Three hardened steel jaws slide 10 mm outward in this part, at 90°, 210° and 330°. Depths run down from its face.
- Jaw: stem 11.94 wide, down to 18; wings 20 wide, 4.44 thick, top at 8.53, from radius 9 to 45 when closed. Each takes 223 N at 17 mm above the face, or 132 N at 73 mm.
- A 9.9 mm lever rises under each jaw to depth 13.
- On the axis a 23 mm collar rises to 11 and a hexagon, 10 across flats, to 6.
- Support: a 67.88 mm boss, top at 18.5, on a flange at 38. A 4 mm dowel stands 6 mm out of the flange at radius 40, 0°.
- Three M6x50 cap screws on a 50 mm circle at 30°, 150° and 270° end at 57, heads below the face.
- A flush cover, 33 by 2, takes three M3x8 on a 25 mm circle at those angles.

Chips and coolant reach it. 500 a year.

The jaws run directly in this part, so it is 7075-T6, turned from bar and hard anodised. All slots and wing grooves are milled in one set-up, which fixes the 120° between them.

The slot is 12 mm wide and guides the stem. The wing groove is 4.5 mm high but 21 mm wide, so the wings guide only up and down. A 95 mm diameter keeps about 27 mm of each jaw guided when open. At 132 N on a long finger the wing edges then press with about 18 MPa.

The slots are 19 mm deep. That leaves 1 mm under the jaw's foot, or 0.5 mm where the boss lies beneath it, and breaks 0.5 mm into the room for the boss, so the levers can rise through.

A 30 mm room from depth 8 and a 16 mm hole above it clear the collar and hexagon. The rim ends 0.2 mm above the flange, so the head seats on the boss, directly under its screws.

The part in build123d (millimetres):

```python
"""Head. Origin: the middle of its face."""

import math
from build123d import *

JAWS = 3
JAW_ANGLE = 90  # of the first jaw, from +x
BOLT_ANGLE = JAW_ANGLE - 180 / JAWS  # bolts and screws lie between the jaws
EDGE = 0.5  # chamfer of turned edges, and lead-in of pilots
SMALL_EDGE = 0.3
POINT = 140  # drill point
BOSS_D, BOSS_H = 68, 19.5  # carries the levers and pilots the head
HEAD_D, HEAD_H = 95, 38
SKIRT_GAP = 0.2  # the head seats on the boss, under its bolts
SLOT_W, SLOT_DEPTH = 12, 19
WAY_W, WAY_H, WAY_DOWN = 21, 4.5, 8.5  # wing grooves
CAVE_D, CAVE_DOWN, GREASE_D = 30, 8, 16  # room for the collar and hexagon
BOLT_PCD = 50
BOLT_SEAT_D = 11
BOLT_SEAT_DEPTH = 7
BOLT_HOLE = 6.6
CAP_D, CAP_GAP = 33, 0.25  # dust cover
CAP_T = 2
SCREW_PCD = 25
SCREW_M = 3
DOWEL_D = 4
DOWEL_DRILL, DOWEL_HOLE, DOWEL_SLIP = 3.8, 7, 0.1  # free in the head, which the boss centres
UPPER_DOWEL = (40, 0)
SEAT_DOWN = HEAD_H - BOSS_H  # the head's seat, below its face
SKIRT_DOWN = HEAD_H - SKIRT_GAP
DOWN = (Align.CENTER, Align.CENTER, Align.MAX)
OUT_DOWN = (Align.MIN, Align.CENTER, Align.MAX)


def polar(r, angle, z=0):
    return (r * math.cos(math.radians(angle)), r * math.sin(math.radians(angle)), z)


def rims(piece, *rings):
    """The round edges about the piece's axis, each given as (diameter, z)."""
    circles = piece.edges().filter_by(GeomType.CIRCLE)
    return [e for e in circles for d, z in rings if abs(2 * e.radius - d) < 1e-4 and (e.arc_center - Vector(0, 0, z)).length < 1e-4]


def point_length(d):
    return d / 2 / math.tan(math.radians(POINT / 2))


def hole_form(mouth, steps, pointed=True):
    """The room of a hole that runs down from z = 0: a 90 degree lead-in, then steps of (diameter, depth)."""
    outline, z = [(0, 0), (mouth / 2, 0)], (steps[0][0] - mouth) / 2
    for d, depth in steps:
        outline += [(d / 2, z), (d / 2, -depth)]
        z = -depth
    outline.append((0, z - point_length(steps[-1][0]) * pointed))
    with BuildPart(mode=Mode.PRIVATE) as hole:
        with BuildSketch(Plane.XZ):
            Polygon(*outline[::-1], align=None)
        revolve(axis=Axis.Z)
    return hole.part


def dowel_hole(d):
    return hole_form(DOWEL_D + 2 * SMALL_EDGE, [(d, DOWEL_HOLE), (DOWEL_DRILL, DOWEL_HOLE + 1)])


cap_seat_d = CAP_D + 2 * CAP_GAP
bolt_hole = hole_form(BOLT_SEAT_D + 2 * SMALL_EDGE, [(BOLT_SEAT_D, BOLT_SEAT_DEPTH), (BOLT_HOLE, SEAT_DOWN)])
screw_hole = hole_form(SCREW_M + 2 * SMALL_EDGE, [(SCREW_M, CAVE_DOWN - CAP_T)])
dowel = dowel_hole(DOWEL_D + DOWEL_SLIP)
with BuildPart() as head:
    Cylinder(HEAD_D / 2, SKIRT_DOWN, align=DOWN)
    for d, down in ((BOSS_D, SEAT_DOWN), (CAVE_D, CAVE_DOWN), (GREASE_D, 0)):
        with Locations((0, 0, -down)):
            Cylinder(d / 2, HEAD_H, align=DOWN, mode=Mode.SUBTRACT)
    Cylinder(cap_seat_d / 2, CAP_T, align=DOWN, mode=Mode.SUBTRACT)
    chamfer(rims(head, (HEAD_D, 0), (HEAD_D, -SKIRT_DOWN), (BOSS_D, -SKIRT_DOWN), (CAVE_D, -SEAT_DOWN)), EDGE)
    with PolarLocations(0, JAWS, JAW_ANGLE):  # jaw slots and their wing grooves
        Box(HEAD_D, SLOT_W, SLOT_DEPTH, align=OUT_DOWN, mode=Mode.SUBTRACT)
        with Locations((0, 0, -WAY_DOWN)):
            Box(HEAD_D, WAY_W, WAY_H, align=OUT_DOWN, mode=Mode.SUBTRACT)
    chamfer(rims(head, (HEAD_D, -WAY_DOWN), (HEAD_D, -WAY_DOWN - WAY_H)), SMALL_EDGE)  # lead-in for the wings
    with PolarLocations(BOLT_PCD / 2, JAWS, BOLT_ANGLE):
        add(bolt_hole, mode=Mode.SUBTRACT)
    with Locations((0, 0, -CAP_T)):
        with PolarLocations(SCREW_PCD / 2, JAWS, BOLT_ANGLE):
            add(screw_hole, mode=Mode.SUBTRACT)
    with Locations(polar(*UPPER_DOWEL, -SKIRT_DOWN)):
        add(dowel, rotation=(180, 0, 0), mode=Mode.SUBTRACT)

result = head.part
```
